For the door leaf of an air shower, design the upright on the lock side. The leaf is 1830 high and 40 thick, with top and bottom rails 50 wide whose ends are cut at 45°. A mid rail, 100 wide, meets it at half height.

Datum: the leaf's outer edge, its outer face and mid height. The glazed openings begin 50 in. Glazing beads are held by 2.9 mm tapping screws in the upright's inner edge, 7.5 behind the outer face, at 157.5, 457.5 and 757.5 above and below the middle. A holding magnet pulls 1500 N on an armature on the inner face, whose two M5 screws sit 15.5 in, at ±52; a loose bar inside will spread that pull. A 10 mm switch magnet is let into the outer edge at mid height, 10 behind the outer face. Polished, wiped with isopropanol. Two leaves a cabin: 600 a year.

A closed tube gives the leaf its torsional stiffness and leaves no ledges for dust, so the stile is standard 50 x 40 tube in 304 with a 1.2 wall. It is sawn at 45° at both ends to match the rails. The TIG seams then close the tubes and are polished flush.

The magnet's 1500 N comes in at ±52, right beside the mid rail's joint. The pull passes into that rail and hardly bends the stile. A 1.2 wall is too thin for M5 threads, so the two holes are 7 mm, for rivet nuts that grip both the wall and the bar behind it.

Six holes of 2.3 in the inner edge are cores for the beads' tapping screws. One 10 mm hole in the outer edge takes the switch magnet. Every hole goes through one wall only, so the opposite face stays whole and can be wiped clean.

CAD program (build123d, mm):

```python
"""Lock stile."""

from build123d import *

PASSAGE = 800
T = 1.2
FRAME_DEPTH = 70
CORE = {2.9: 2.3, 3: 2.5, 4.2: 3.3, 6: 5}  # for taps and tapping screws
RIVET_NUTS = {3: (5, 9), 5: (7, 12)}  # shank, length as set
FRAME_FACE = 50
STOP = 15
LEAF_WIDTH, LEAF_HEIGHT, LEAF = 688, 1830, 40
STILE, MID_RAIL, TUBE_R, HINGE_GAP = 50, 100, 2, 7
HINGE_X = FRAME_FACE + HINGE_GAP / 2 - PASSAGE / 2
LEAF_X = HINGE_X + HINGE_GAP / 2 + LEAF_WIDTH / 2
LIGHT = (LEAF_WIDTH - 2 * STILE, (LEAF_HEIGHT - MID_RAIL) / 2 - STILE)  # each of a leaf's two openings
LIGHT_Z = (MID_RAIL + LIGHT[1]) / 2
BEAD_DEPTH = 15
LONG_BEAD_SCREWS = (-300, 0, 300)
STILE_BEAD_HOLES = [(STILE, BEAD_DEPTH / 2, s * LIGHT_Z + z) for s in (-1, 1) for z in LONG_BEAD_SCREWS]
LOCK = (25, 21, 200)
LOCK_INSET = 8
LOCK_X = FRAME_FACE + STOP - LOCK_INSET + LOCK[0] / 2
LOCK_RIM = 1
ARMATURE_X, ARMATURE_SCREWS = LOCK_X + LOCK_RIM + LEAF_X + (LEAF_WIDTH - PASSAGE) / 2, (-52, 52)
ARMATURE_HOLES = [(ARMATURE_X, LEAF, z) for z in ARMATURE_SCREWS]
SWITCH_MAGNET = 10
MAGNET_SEAT = (0, 10, 0)


def aim(point, way):
    """The place at a point whose z looks that way."""
    return Plane(origin=point, z_dir=way).location


def holes(d, way, points, depth=4):
    with Locations(*(aim(p, way) for p in points)):
        Hole(d / 2, depth)


X = Vector(1, 0, 0)
Y = Vector(0, 1, 0)


def member(section, length):
    """A length of section along z, mitred at both ends."""
    with BuildPart() as part:
        extrude(section, length / 2, both=True)
        with BuildSketch(Plane.XZ):
            Polygon((0, -length / 2), (MID_RAIL, MID_RAIL - length / 2), (MID_RAIL, length / 2 - MID_RAIL), (0, length / 2), align=None)
        extrude(amount=2 * FRAME_DEPTH, both=True, mode=Mode.INTERSECT)
    return part.part


def tube(width, depth, wall=T, radius=TUBE_R):
    with BuildSketch() as section:
        with Locations((width / 2, depth / 2)):
            RectangleRounded(width, depth, radius)
            RectangleRounded(width - 2 * wall, depth - 2 * wall, radius - wall, mode=Mode.SUBTRACT)
    return section.sketch


def stile():
    with BuildPart() as part:
        add(member(tube(STILE, LEAF), LEAF_HEIGHT))
        holes(CORE[2.9], X, STILE_BEAD_HOLES)
    return part.part


with BuildPart() as part:
    add(stile())
    holes(RIVET_NUTS[5][0], Y, ARMATURE_HOLES)
    holes(SWITCH_MAGNET, X, [MAGNET_SEAT])

result = part.part
```
